On a tank's lid, four pillars carry the gearmotor of a stirrer. This piece has to tie their tops together and give the motor a flat seat.

Datum: stirrer axis, z = 0 on the pillars' tops, in mm.
- Pillars: 14 in diameter, 95 tall, M6 threads, at x and y = ±36.8.
- Motor: 4.6 kg, gearbox 90 square, with holes over the pillars. Long M6 screws pass through it from above.
- A round boss, 36 in diameter and 4 deep, stands out under the gearbox and should centre it. The 14 mm shaft runs down through the plate.
- A rigid coupling 30 in diameter ends 6.5 below the pillars' tops. It joins the motor's shaft to the stirrer's, which has its own bearing on the lid.
- Torque: 10 N m, 15 at peak.
- Polyol gets spilt here and is wiped off with solvent.

Without a tie, each pillar would bend alone under the motor's reaction. At 15 N m that is 15 / 0.052 / 4 = 72 N on each. A stiff plate makes the four tops move as one, so I choose 9.5 mm, which hardly bends over a 74 mm spacing.

The outline is 100 mm square with 8 mm corners. That is 5 mm more than the gearbox on every side, and leaves 13 mm from each hole's centre to the edge.

A hole in the middle, bored to 36 H8, centres the boss and lets the shaft through. H8 is at most 0.04 mm over 36. A plain 36.5 mm hole would leave 0.25 mm of play all round, which is too loose to centre the motor, and a rigid coupling forgives no offset between the shafts. The plate can still shift 0.3 mm on its screws, so the coupling is clamped first and the screws are tightened last. Four 6.6 mm holes pass the M6 screws, which clamp gearbox, plate and pillar in one go.

The shape is flat, so laser cutting and drilling finish it, all but the middle hole, which is bored to size. 304 stainless needs no paint, which solvent would soften.

CAD program (OpenSCAD, mm):

```openscad
// Stirrer plate.

$fn = 96;

PLATE = 9.53;
CLEAR_6 = 6.6;
PILLAR_PCD = 104;
GEARBOX = 90;
eps = 0.01;

module ring(pcd, count = 4, first = 45) {
    for (k = [0 : count - 1])
        rotate([0, 0, first + 360 * k / count])
            translate([pcd / 2, 0, 0])
                children();
}

module hole(d, depth) {
    translate([0, 0, -eps])
        cylinder(d = d, h = depth + 2 * eps);
}

module oblong(u, v, radius) {
    offset(r = radius)
        square([u - 2 * radius, v - 2 * radius], center = true);
}

difference() {
    linear_extrude(height = PLATE)
        oblong(GEARBOX + 10, GEARBOX + 10, 8);
    hole(36, PLATE);  // bored to H8; it centres the gearbox's boss
    ring(PILLAR_PCD) hole(CLEAR_6, PLATE);
}
```
